With an inverter's lower cover off, this guard keeps a 12 mm test finger in the wiring bay from the live boards above z 227. x is from the housing's centre line, z from its lower edge, d forward from the bay's mounting plate, in mm.
- The front frame's opening is 364 wide, z 29 to 171; its face is at d 83.
- The plate has M4 threads at (-168, 53), (80.6, 157.5) and (168, 75).
- Passing upward: three rows of four 6 mm² wires, 10.2 apart, centred on x 57, 104 and 151 at d 25.5; signal cables at x -54 (to d 49), -27 and -4 (to d 32), some already plugged in.
- Two battery bars and a sense cable pass between x -162 and -90, at d 20 to 23. A battery lid, x -178 to -82 and up to z 168, closes the way to them from below.
- The installer should see through it. 20,000 yearly; flame-retardant.

The guard is a roof with a cheek at each side, bent from one sheet, and three feet that reach the plate's threads. It is 362 mm wide outside, so it enters the opening with 1 mm on each side, and its front edge ends level with the frame's face.

The rear edge stays 9 mm from the plate; where a cable's notch meets that gap, 11 mm is open, still less than the finger. The cheeks end over 150 mm below the boards, beyond its reach. Each row of four wires has a closed slot of 42 x 9 mm. The signal cables have 9 mm notches, open at the rear, because a cable with its plugs on cannot be threaded through a hole. The bars pass an 82 mm notch, also open at the rear, so the guard goes in after them; the battery lid below blocks that way.

Clear polycarbonate of 2 mm is tough, insulates and is flame-retardant. A steel-rule die cuts the outline with all slots, and the sheet is bent hot over a form.

CAD program (CadQuery, mm):

```python
"""Bay partition. A roof and two cheeks, each with a foot on the terminal plate, which is the brief's mounting plate; its front edge lies in the front frame's opening.

x and z are the brief's. y runs back from the covers' face, and the plate's face is at y 88.5, so d = 88.5 - y.
"""

import cadquery as cq

SHEET = 2  # covers and tub
LIGHT_SHEET = 1.5  # terminal plate
WIDE = {3: 4, 4: 5, 5: 6}  # clearance holes across bends and in long patterns
SCREW_INSET = 16
LOWER_ROW = 184
COVER_STOP = 3.5
OPENING_INSET = 13
LOWER_OPENING = (SCREW_INSET + OPENING_INSET, LOWER_ROW - OPENING_INSET)
FLANGE_Y = SHEET + COVER_STOP
BACK_Y = 162  # outside of the tub's back
INNER_Y = BACK_Y - SHEET
PILLAR = 70
PLATE_Y = INNER_Y - PILLAR  # back of the terminal plate
PLATE_FACE_Y = PLATE_Y - LIGHT_SHEET
PLATE_W = 360
LINK_X, FAN_LINK_X, LOGGER_LINK_X = -54, -27, -4  # of the signal cables
BLOCK_X = -130
BLOCK_H = 16
BLOCK_Y = PLATE_FACE_Y - BLOCK_H
BAR_NOTCH = (82, 11)
RAIL_X = 104
RAIL_H = 7.5
TERMINAL_W = 10.2
TERMINAL_MOUTH = 18
END_STOP_W = 6
MOUTH_Y = PLATE_FACE_Y - RAIL_H - TERMINAL_MOUTH
PORT_PITCH = 4 * TERMINAL_W + END_STOP_W
END_STOP_X = [RAIL_X + (k - 1.5) * PORT_PITCH for k in range(4)]
PARTITION_T, PARTITION_Z, PARTITION_GAP = 2, LOWER_OPENING[1] - 1.5, 9  # the gap is that of its slots too
PARTITION_Y = PLATE_FACE_Y - PARTITION_GAP  # its rear edge
PARTITION_SCREWS, FOOT_W, FOOT_L = [(-168, 53), (END_STOP_X[1], PARTITION_Z - 12), (168, 75)], 14, 19  # on its left cheek, roof and right cheek
PORT_SLOTS, PORT_SLOT_L = [(RAIL_X + port * PORT_PITCH, MOUTH_Y) for port in (-1, 0, 1)], 42
PARTITION_NOTCHES = [  # x, width, and the y to which each reaches
    (BLOCK_X, BAR_NOTCH[0], BLOCK_Y - BAR_NOTCH[1]),
    (LINK_X, PARTITION_GAP, 30),
    *[(x, PARTITION_GAP, 50) for x in (FAN_LINK_X, LOGGER_LINK_X)],
]
NOTCH_R = 4

t = PARTITION_T
(_, left_z), (roof_x, _), (_, right_z) = PARTITION_SCREWS
outer_x, inner_x = (PLATE_W + t) / 2, (PLATE_W - t) / 2
top_z, under_z = PARTITION_Z + t / 2, PARTITION_Z - t / 2

# roof and cheeks, bent with an inside radius of one thickness
partition = (
    cq.Workplane("XZ", origin=(0, PARTITION_Y, 0))
    .moveTo(-outer_x, left_z - FOOT_W / 2)
    .lineTo(-outer_x, top_z - 2 * t)
    .tangentArcPoint((2 * t, 2 * t))
    .lineTo(outer_x - 2 * t, top_z)
    .tangentArcPoint((2 * t, -2 * t))
    .lineTo(outer_x, right_z - FOOT_W / 2)
    .lineTo(inner_x, right_z - FOOT_W / 2)
    .lineTo(inner_x, under_z - t)
    .tangentArcPoint((-t, t))
    .lineTo(-inner_x + t, under_z)
    .tangentArcPoint((-t, -t))
    .lineTo(-inner_x, left_z - FOOT_W / 2)
    .close()
    .extrude(PARTITION_Y - FLANGE_Y)
)

# lower front corners of the cheeks
partition = (
    partition.edges("|X and <Y")
    .filter(lambda e: e.Center().z < PARTITION_Z - 2 * t)
    .fillet(NOTCH_R)
)

# the roof's foot, about the middle of its sheet; the cheeks have the same, turned
foot = (
    cq.Workplane("YZ")
    .moveTo(PARTITION_Y, t / 2)
    .lineTo(PLATE_FACE_Y - 2 * t, t / 2)
    .tangentArcPoint((2 * t, -2 * t))
    .lineTo(PLATE_FACE_Y, -FOOT_L)
    .lineTo(PLATE_FACE_Y - t, -FOOT_L)
    .lineTo(PLATE_FACE_Y - t, -1.5 * t)
    .tangentArcPoint((-t, t))
    .lineTo(PARTITION_Y, -t / 2)
    .close()
    .extrude(FOOT_W / 2, both=True)
)
for x, z, angle in [(-PLATE_W / 2, left_z, -90), (roof_x, PARTITION_Z, 0), (PLATE_W / 2, right_z, 90)]:
    partition = partition.union(foot.rotate((0, 0, 0), (0, 1, 0), angle).translate((x, 0, z)))

# port slots, and notches open to the rear edge
openings = [(x, y, PORT_SLOT_L, PARTITION_GAP) for x, y in PORT_SLOTS]
openings += [(x, PARTITION_Y, width, 2 * (PARTITION_Y - y)) for x, width, y in PARTITION_NOTCHES]
for x, y, width, length in openings:
    partition = partition.cut(
        cq.Workplane("XY", origin=(x, y, PARTITION_Z))
        .box(width, length, 2 * t)
        .edges("|Z").fillet(NOTCH_R)
    )

# screw holes in the feet
partition = partition.cut(
    cq.Workplane("XZ", origin=(0, PLATE_FACE_Y, 0))
    .pushPoints(PARTITION_SCREWS)
    .circle(WIDE[4] / 2)
    .extrude(t)
)

result = partition
```
